Each tooth of a servo motor's stator needs an end piece that guides the wire round the iron and insulates it. Datum: the stack's end face, with radii from the motor's axis.

The tooth is 6.6 mm wide from radius 23.2 to 32.6, then comes the yoke. Its shoe is 9.8 wide and ends at the 21.5 rotor bore. Two 1.6 holes at radius 35.3, 3.2 either side of the middle, can locate the part. Slot films stand 2.3 out of the stack along the flanks and must lie against it.

The coil has ten layers of 0.5 mm wire. Five reach in to radius 23.5, building 2.2; the others step back, building 4.4 at the yoke.

Stay within radius 37.5, and within 34.5 from 3.5 high upward; 10 high at most. Neighbours stand at 30°. The winding runs hotter than the 95 °C frame. 120,000 a year.

Wire tension, heat and live copper point to a glass-filled, flame-retardant plastic: PBT-GF30 V0, injection-moulded in a tool that opens straight along the stack.

The middle is a cap as wide as the tooth, so the slot films lap it without a step. It is 3 high: 2.3 of straight flank for the films, then a 0.7 radius that the wire bends over. It is hollow underneath, which keeps its walls near 1.5 and avoids sinks.

Two cheeks hold the coil. Five full layers stand 3 + 2.2 = 5.2 high at the inner end, so that cheek is 5.6. At the yoke the coil reaches 7.4, so the outer cheek is 7.9 high and 15.6 wide. It stays within radius 34.4.

A foot, 1.5 thick, lies on the yoke out to radius 37.3. Under it two tapered pegs, 2.5 long, drop into the stack's holes and keep the part from shifting. At 1.54 across the root they are loose in the 1.6 holes, so the winding fixture must hold the part down until the coil binds it.

CAD program (CadQuery, mm):

```python
"""Front insulator."""

import math
import cadquery as cq

STATOR_BORE = 43
TOOTH_W = 6.6
SHOE_W = 9.8
SHOE_ROOT = 23.2
YOKE_ROOT = 32.6
PEG_X, PEG_Y, PEG_HOLE, PEG_L = 35.3, 3.2, 1.6, 2.5
LINER_T = 0.25
LINER_LAP = 2.3
CAP_R, CAP_WALL, CHEEK_H, CHEEK_T, INNER_CHEEK_H, OUTER_CHEEK_W, FOOT_W, FOOT_T, FOOT_END = 0.7, 1.5, 7.9, 1.4, 5.6, 15.6, 9.6, 1.5, 37
CAP_T = LINER_LAP + CAP_R
COIL_FROM = SHOE_ROOT + LINER_T
STAKE_X = YOKE_ROOT + CHEEK_T / 2


def insulator():
    """Sits on the end of a tooth by two pegs and carries its outline on, so that the liners lap it; the coil lies between its cheeks."""
    flare, tip, cheek = SHOE_ROOT + TOOTH_W / 2, SHOE_W / 2 - 0.1, OUTER_CHEEK_W / 2
    bore_r = STATOR_BORE / 2 + 0.1
    inner = [(math.sqrt(bore_r**2 - tip**2), tip), (flare - tip, tip), (COIL_FROM, flare - COIL_FROM)]
    outer = [(YOKE_ROOT, cheek), (YOKE_ROOT + 0.8, cheek), (YOKE_ROOT + CHEEK_T, FOOT_W / 2 + 0.4)]

    cap = (
        cq.Workplane("YZ", origin=(SHOE_ROOT - 0.5, 0, CAP_T / 2))
        .sketch()
        .trapezoid(TOOTH_W, CAP_T, 89.4)
        .vertices(">Y")
        .fillet(CAP_R)
        .finalize()
        .extrude(STAKE_X - SHOE_ROOT + 0.5)
    )
    inner_cheek = (
        cq.Workplane("XY")
        .polyline([(x, -y) for x, y in inner] + inner[::-1])
        .threePointArc((bore_r, 0), (inner[0][0], -tip))
        .close()
        .extrude(INNER_CHEEK_H, taper=0.6)
    )
    outer_cheek = (
        cq.Workplane("XY")
        .polyline([(x, -y) for x, y in outer] + outer[::-1])
        .close()
        .extrude(CHEEK_H, taper=0.6)
    )
    foot = (
        cq.Workplane("XY")
        .center((STAKE_X + FOOT_END) / 2, 0)
        .rect(FOOT_END - STAKE_X, FOOT_W)
        .extrude(FOOT_T, taper=1)
    )
    pocket = (
        cq.Workplane("XY", origin=((COIL_FROM + YOKE_ROOT) / 2, 0, 0))
        .sketch()
        .rect(YOKE_ROOT - COIL_FROM - 1, TOOTH_W - 2 * CAP_WALL)
        .vertices()
        .fillet(0.6)
        .finalize()
        .extrude(CAP_T - CAP_WALL, taper=2)
    )
    part = cap.union(inner_cheek).union(outer_cheek).union(foot).cut(pocket)
    for y in (PEG_Y, -PEG_Y):
        peg = cq.Solid.makeCone(
            PEG_HOLE / 2 - 0.15, PEG_HOLE / 2 - 0.03, PEG_L, pnt=cq.Vector(PEG_X, y, -PEG_L)
        )
        part = part.union(cq.Workplane(obj=peg))
    return part


result = insulator()
```
